Two joints in the case of a splash proof servo need a static seal, one above and one below its middle section, so the yearly number is 200,000. Each joint is a rounded rectangle of 40 x 20 mm. The room for the seal runs all round it, between a wall of 38.9 x 18.9 mm and locating lips of 37.3 x 17.3 mm, and is 0.84 mm high when the case is closed. The lips stop short of the corners, where four screws in 2.2 mm holes pass at 35 x 15 mm about the middle, inside the seal. It must work from 0 to 40 °C and let the case be opened again.

The room is 0.8 mm wide and 0.84 high, and the seal has to fill most of it without jamming the joint open. I give it a section 1.14 mm high and 0.55 wide with round ends. Closing squeezes it by 0.3 mm, or 26%. Its 0.56 mm² then fill 84% of the room's 0.67 mm², which leaves space to bulge sideways.

It follows a path of 38.1 x 18.1 mm with 0.9 mm corners, outside the screw holes and clear of them by about 0.17 mm.

Silicone stays soft in the cold. The ring is compression moulded to its final shape, so it has no cut and glued ends to leak. The mould parts at mid height, away from the two round edges that seal. It is the same upside down, so one mould serves both joints.

The model, in OpenSCAD:

```openscad
// Gasket.

$fn = 96;

CASE_L = 40;
CASE_W = 20;
GASKET_W = 0.55;
GASKET_H = 1.14;
GASKET_INSET = 0.95;
GASKET_R = 0.9;

// Rounded rectangle as a counterclockwise list of points
function case_outline(inset, radius) = [
    for (i = [0:3], k = [0:$fn / 4])
        let (
            a = 90 * i + 360 * k / $fn,
            sx = (i == 0 || i == 3) ? 1 : -1,
            sy = i < 2 ? 1 : -1
        )
        [
            sx * (CASE_L / 2 - inset - radius) + radius * cos(a),
            sy * (CASE_W / 2 - inset - radius) + radius * sin(a)
        ]
];

// Upright slot section: x points out of the ring, y is the height
function slot(height, width) = [
    for (side = [0:1], k = [0:$fn / 2])
        let (a = 180 * side + 360 * k / $fn)
        [
            width / 2 * cos(a),
            width / 2 * sin(a) + (side == 0 ? 1 : -1) * (height - width) / 2
        ]
];

module gasket() {
    section = slot(GASKET_H, GASKET_W);
    n = len(section);
    m = len(case_outline(GASKET_INSET, GASKET_R));

    // One closed outline for each point of the section
    points = [
        for (p = section)
            for (q = case_outline(GASKET_INSET - p[0], GASKET_R + p[0]))
                [q[0], q[1], p[1]]
    ];

    faces = [
        for (j = [0:n - 1], i = [0:m - 1])
            let (j2 = (j + 1) % n, i2 = (i + 1) % m)
            [j * m + i, j2 * m + i, j2 * m + i2, j * m + i2]
    ];

    polyhedron(points = points, faces = faces, convexity = 4);
}

gasket();
```
